High-voltage leads, 11 mm thick over their paper, run up and along both sides of a transformer's coils. They are tied to level rails. Design the rail; the same one goes in all eight places.

Datum: the rail's middle. In four places it is bolted flat against arms, by upright M12 bolts at ±660 mm. In all eight it is bolted to upright posts on its coil side, by M10 bolts at ±615 mm that run level through the rail. The tank's end walls are 760 mm from the middle.

The leads are at up to 36 kV, so the rail may not conduct. Beyond their small weight, neighbouring leads push each other with about 20 N per metre in a fault. The rail is vacuum-dried, then stays in hot ester. Yearly need: 1200.

Insulation decides the material. Densified wood dries well, soaks up the ester and can be sawn and drilled like timber.

I take planed strip, 40 × 25 mm. Between the posts, 1230 mm apart, 20 N/m makes a moment of about 4 N·m and a stress under 1 MPa, so the section comes from the bolt holes. The M12 holes, 13.5 mm, pass through the 25 mm thickness and leave 13 mm of wood each side. The M10 holes, 11 mm, run across the 40 mm width at mid-thickness and leave 7 mm above and below.

The two directions are drilled 45 mm apart, so they never meet. Every rail gets all four holes, used or not, and any rail fits any place. At 1380 mm long it has 23 mm of wood beyond the last hole and 70 mm to the tank wall.

CAD program (build123d, mm):

```python
"""Lead rail. The HV and tap leads are tied to it. Its origin is the middle of its lower broad face; x runs along the rail."""

from build123d import *

CLEAR = {4: 4.5, 5: 5.5, 6: 6.6, 8: 9, 10: 11, 12: 13.5, 16: 18, 20: 22}
TOP_Z = 2565
LEAD_POST_Y = 615
ARM_Y = 660
LEAD_RAIL = (1380, 40, 25)
PLAN = Plane.XZ  # holes square to it run across the rail's width
CUT = Mode.SUBTRACT
BOTH = (-1, 1)


def slab(wide, high, z0, z1, at=(0, 0), radius=0, mode=Mode.ADD):
    """A rectangle, extruded from z0 to z1."""
    with BuildSketch(Plane((*at, z0))) as sketch:
        RectangleRounded(wide, high, radius) if radius else Rectangle(wide, high)
    extrude(sketch.sketch, z1 - z0, mode=mode)


def holes(across, places, plane=Plane.XY):
    """Through holes, square to a plane."""
    with Locations(plane), Locations(*places):
        Cylinder(across / 2, 2 * TOP_Z, mode=CUT)


def plate(wide, high, thick, *bores, radius=0, window=None):
    """A flat piece on z = 0; each bore is (diameter, places)."""
    with BuildPart() as piece:
        slab(wide, high, 0, thick, radius=radius)
        if window:
            slab(*window, 0, thick, radius=4, mode=CUT)
        for across, places in bores:
            holes(across, places)
    return piece.part


with BuildPart() as rail:
    add(plate(*LEAD_RAIL, (CLEAR[12], [(s * ARM_Y, 0) for s in BOTH])))
    holes(CLEAR[10], [(s * LEAD_POST_Y, LEAD_RAIL[2] / 2) for s in BOTH], PLAN)

result = rail.part
```
